- Where it sits: inside the hollow lifting beam of a pallet changer, one in front of each of two lift rails. It carries the beam's twist to the plate that runs on that rail.
- Datum: the rear face of the beam's front plate, at the mid-height of the hollow.
- A folded 3 mm channel closes the beam. Its inner faces are 209.5 above and below the datum, and its back lies from 187 to 190, with inside bends of radius 4.
- Behind it stands the 15 mm lift plate, from 190 to 205. Its rear face must stay clear for milling, 3 deep, where the rail's blocks sit: from 213 above the datum upward, and from 238 below it downward.
- Channel and lift plate can be slotted to suit.
- Hoses of 12 mm and thin leads run along the beam through this part. Four hoses and two leads pass from 36 to 84 behind the datum and from 73 to 136 below it; a fifth hose passes 40 behind and 93 above it.
- Worst twist at one rail: about 40 kN m, in this part's plane.
- Mass counts, since it is lifted. 80 a year.

The twist lies in the part's own plane, so a flat plate carries it well: 15 mm S355, laser-cut and welded in.

To reach the lift plate directly, it has a tab 380 high that passes through slots in the channel's back and the lift plate. The tab ends at 202, 3 short of the rear face, so the weld in the slot can end flush. The milled seats begin 23 above the tab and 48 below it, and leave the weld whole. The lift plate's designer is asked to bevel the slot's rear edges 8 deep, at 45 degrees: a weld only 3 deep would see 40 kN m / (2 x 3 x 380² / 6) = 277 MPa in shear, and one 8 deep sees 104. In the tab, 40 kN m / (15 x 380² / 6) gives 111 MPa.

One window of 130 x 320, with corners of 25, would save the most mass and let all the hoses and leads through. Above and below it, bars 48.5 high would remain, with their centres 368.5 apart. Each would carry 40 / 0.3685 = 109 kN on 728 mm², or 149 MPa.

Such bars are too weak. The hollow beam brings its twist as shear round the plate's edge, so 40 / (2 x 0.19) = 105 kN also crosses the window upright. Each bar would take half of it over a length of 130, which bends its ends with 52.6 kN x 65 mm / (15 x 48.5² / 6) = 581 MPa. Where the corner radius begins it is still 358, before the pull is added, and S355 yields at 355.

So the plate has two smaller openings instead. One, for four hoses and both leads, is 70 x 90 with corners of 25, from 25 to 95 behind the datum and from 60 to 150 below it. The other, for the fifth hose, is a hole of 50, centred 50 behind the datum and 92 above it. Even if the 127 between them takes all the shear, it bends with only 105 kN x 35 mm / (15 x 127² / 6) = 91 MPa, and the whole twist on the remaining section adds at most 135: together 226, under the yield of 355. Each plate weighs 8.9 kg, 3.9 more than with the one window. It would also fit its slots upside down, so it is welded in with the larger opening below.

The plate is 417 high, which leaves 1 mm to the channel at top and bottom. Its rear corners are rounded by 8 to clear the bends.

The model, in build123d:

```python
"""Mast bulkhead. Ties the beam plate to a lift plate, in whose slot its tab is welded.

It is drawn lying flat on z = 0: from the datum, +X points to the rear and +Y up.
"""

from build123d import *

BOX_H = 425
BOX_DEPTH = 190
BOX_T = 3
HOSE_WINDOW, HOSE_WINDOW_AT = (70, 90), (60, -105)  # for four hoses and two leads
HOSE_HOLE_D, HOSE_HOLE_AT = 50, (50, 92)  # for the fifth hose
MAST_BULKHEAD_T, MAST_TAB, MAST_TAB_OUT = 15, 380, 12  # its tab is welded in the lift plate


def outline(*corners, radius=0):
    """A polygon; a corner given with a third number is rounded to it."""
    with BuildSketch() as shape:
        Polygon(*[c[:2] for c in corners], align=None)
        for c in corners:
            if r := c[2] if len(c) > 2 else radius:
                fillet(shape.vertices().sort_by_distance((*c[:2], 0))[0], r)
    return shape.sketch


thickness = MAST_BULKHEAD_T
tab = MAST_TAB
out = MAST_TAB_OUT

y, z, end = BOX_DEPTH - BOX_T, BOX_H / 2 - BOX_T - 1, BOX_DEPTH + out
with BuildPart() as part:
    extrude(outline((0, -z), (y, -z, 8), (y, -tab / 2), (end, -tab / 2), (end, tab / 2), (y, tab / 2), (y, z, 8), (0, z)), thickness)
    with BuildSketch():
        with Locations(HOSE_WINDOW_AT):
            RectangleRounded(*HOSE_WINDOW, 25)
        with Locations(HOSE_HOLE_AT):
            Circle(HOSE_HOLE_D / 2)
    extrude(amount=thickness, mode=Mode.SUBTRACT)

result = part.part
```
